- Joins two legs of a robot's steel pedestal, directly under the edge of its 40 mm top plate.
- Datum: the rail's end at one leg, and its centre line. The legs' facing sides are 490 mm apart and 140 mm wide; the rail should be flush with them.
- Two M20 screws hold the robot down through threads in the plate. They stand 40 and 450 mm from the datum end, 50 mm off the centre line toward the pedestal's inside.
- Their tips end 3 mm below the plate. The threads are cut when the pedestal is complete, and the drill then reaches 20 mm below the plate.
- Each screw pulls or pushes with up to 41 kN in an emergency stop.
- Height available under the plate: 390 mm, down to a lower rail.
- Paint shop, indoors. 4,000 needed a year.

Screw tips, tap and drill all need room under the plate, so a hollow section suits better than a solid bar or an open frame. The rail is sawn from S235 tube, 140 wide to match the legs, 120 high, with a 6 mm wall, and is welded in.

Two 24 mm holes in the upper wall, at 40 and 450 mm, leave 2 mm round each M20 screw. They are drilled before welding, because the plate covers them afterwards.

The screws stand only 40 mm from the legs, so the bending is small: 41 kN × 40 mm = 1.6 kN m. On the section weakened by a hole that is about 17 MPa, even without help from the plate.

A 6 mm vent in the middle of the lower wall lets hot air out during welding. As it points down, it also drains the coolant that enters when the plate is tapped.

CAD program (OpenSCAD, mm):

```openscad
// Pedestal top rail, drawn on end: z runs along its centre line from the datum end, +y is up, and -x points to the pedestal's inside.

$fn = 96;
eps = 0.01;

POINT = 0.3;  // length of a 118 degree drill point, in diameters

PEDESTAL = 770;
TUBE = 140;
TUBE_RADIUS = 12;
TUBE_WALL = 6;
TOP_RAIL_HEIGHT = 120;
TIP_ROOM = 24;  // holes in the top rails for the tap and the tips of the base screws
LEG_AT = (PEDESTAL - TUBE) / 2;
RAIL_LENGTH = PEDESTAL - 2 * TUBE;
BASE_BOLTS = [for (sx = [1, -1], sy = [1, -1], p = [[265, 205], [205, 265]]) [sx * p.x, sy * p.y]];

VENT = 6;

module near(y, x = 0, z = 0) {
    translate([x, y, z]) rotate([90, 0, 0]) children();
}

module far(y, x = 0, z = 0) {
    translate([x, y, z]) rotate([-90, 0, 0]) children();
}

module rounded_rectangle(width, height, radius) {
    offset(r = radius)
        square([width - 2 * radius, height - 2 * radius], center = true);
}

// A hole down from z = 0, with its drill point.
module hole(d, depth) {
    rotate_extrude()
        polygon([[0, 1], [d / 2, 1], [d / 2, -depth], [0, -depth - POINT * d]]);
}

module tube(width, height, wall, radius, length) {
    difference() {
        linear_extrude(length)
            rounded_rectangle(width, height, radius);
        translate([0, 0, -eps])
            linear_extrude(length + 2 * eps)
                rounded_rectangle(width - 2 * wall, height - 2 * wall, radius - wall);
    }
}

difference() {
    tube(TUBE, TOP_RAIL_HEIGHT, TUBE_WALL, TUBE_RADIUS, RAIL_LENGTH);

    // vent
    near(-TOP_RAIL_HEIGHT / 2, 0, RAIL_LENGTH / 2)
        hole(VENT, TUBE_WALL + 1);

    // room for the tips of the base screws
    for (bolt = BASE_BOLTS)
        if (bolt.y > LEG_AT - TUBE / 2)
            far(TOP_RAIL_HEIGHT / 2, bolt.y - LEG_AT, bolt.x + RAIL_LENGTH / 2)
                hole(TIP_ROOM, TUBE_WALL + 3);
}
```
